Design the moving half of a spray boom's hinge for a drone: 600 a year, with one shape for left and right, turned over. From the pivot, x runs out along the boom. The fixed fork has a 14.1 mm slot with its floor at x = −10.55, a 6 mm pivot pin with a 1 mm washer each side, and a rounded nose that ends at x = 25.5. A lock screw enters the fork from above at x = 18; its 60-degree cone runs from 6 to 10 mm. It must hold the boom both straight out and folded 90 degrees aft. The boom is a 16 × 1 mm tube and weighs about 0.3 kg with its fittings, centred 0.5 m out. Folded, it has no other support, and a 3 g landing bends the hinge with about 4.4 N m.

One screw must lock two positions, so the tongue needs two seats, both 18 mm from the pivot and square to each other. The second sits in a side lobe that comes under the screw when the boom is folded. Each seat is 0.4 mm off the screw's line: the cone bears on one flank and turns the tongue hard against the slot's floor. I sink the seats from both faces, because the piece is turned over on the other side of the craft.

It is milled from 6061-T6 flat bar. The blade is 12 mm thick, which leaves 0.1 mm beside the washers, and 21 mm wide, so heel and flank both stop 10.5 mm from the pivot. Across a lock seat, 4.4 N m gives under 20 MPa.

A square collar starts at 27 mm, 1.5 mm past the fork's nose. Beyond it a 20 mm sleeve takes 32 mm of the tube, bonded, with an M3 cross bolt.

CAD program (CadQuery, mm):

```python
"""Boom tongue."""

import cadquery as cq

TUBE_PLAY = 0.2  # of a drawn tube in its socket, and the bond line
LEAD_IN = 0.5  # chamfer at the mouth of a socket or seat
CLOSE = {3: 3.2, 4: 4.2}  # holes for bolts that locate
PIN_HOLE = 6.05  # reamed, for the pivot pin
LOCK_D = 10
LOCK_CONE = 60
LOCK_DRAW = 0.4
LOCK_HOLE = 7
LOCK_SEAT_D = LOCK_D + 2 * LOCK_DRAW
BOOM_D = 16
TONGUE_W = 21
TONGUE_T = 12
TONGUE_FILLET = 6.5
BOOM_LOCK = 18
BOOM_NOSE_R = 7.5
TONGUE_SEATS = [(BOOM_LOCK, -LOCK_DRAW), (-LOCK_DRAW, BOOM_LOCK)]  # out, folded
TONGUE_NECK, TONGUE_SEAT, TONGUE_END, BOOM_SLEEVE_D, TONGUE_SCREW = 27, 33, 65, 20, 47


def tongue_plate():
    """The heel lies on the fork's floor when the boom is out; folded, the flank does, and the heel's lobe stands under the lock screw."""
    r, lobe = TONGUE_W / 2, BOOM_LOCK + BOOM_NOSE_R
    return (
        cq.Workplane("XY")
        .polyline([(-r, lobe), (-r, -r), (TONGUE_SEAT, -r), (TONGUE_SEAT, r), (r, r), (r, lobe)])
        .close()
        .extrude(TONGUE_T / 2, both=True)
        .edges("|Z and >Y")
        .fillet(BOOM_NOSE_R)
        .edges("|Z and <X and <Y")
        .fillet(r)
        .edges("|Z")
        .edges(cq.selectors.NearestToPointSelector((r, r, 0)))
        .fillet(TONGUE_FILLET)
    )


neck = (
    cq.Workplane("YZ", origin=(TONGUE_NECK, 0, 0))
    .rect(TONGUE_W, TONGUE_W)
    .extrude(TONGUE_SEAT - TONGUE_NECK)
)

sleeve = (
    cq.Workplane("YZ", origin=(TONGUE_SEAT, 0, 0))
    .circle(BOOM_SLEEVE_D / 2)
    .circle((BOOM_D + TUBE_PLAY) / 2)
    .extrude(TONGUE_END - TONGUE_SEAT)
    .faces(">X")
    .edges(cq.selectors.RadiusNthSelector(0))
    .chamfer(LEAD_IN)
)

result = (
    tongue_plate()
    .union(neck)
    .union(sleeve)
    # pivot pin
    .copyWorkplane(cq.Workplane("XY", origin=(0, 0, TONGUE_T / 2)))
    .hole(PIN_HOLE, TONGUE_T)
    # lock screw's holes, with a conical seat on each side
    .copyWorkplane(cq.Workplane("XY", origin=(0, 0, TONGUE_T / 2)))
    .pushPoints(TONGUE_SEATS)
    .cskHole(LOCK_HOLE, LOCK_SEAT_D, LOCK_CONE, TONGUE_T)
    .copyWorkplane(cq.Workplane(cq.Plane((0, 0, -TONGUE_T / 2), (1, 0, 0), (0, 0, -1))))
    .pushPoints([(x, -y) for x, y in TONGUE_SEATS])
    .cskHole(LOCK_HOLE, LOCK_SEAT_D, LOCK_CONE, TONGUE_T)
    # cross screw through the sleeve
    .copyWorkplane(cq.Workplane("XY", origin=(TONGUE_SCREW, 0, BOOM_SLEEVE_D / 2)))
    .hole(CLOSE[3], BOOM_SLEEVE_D)
)
```
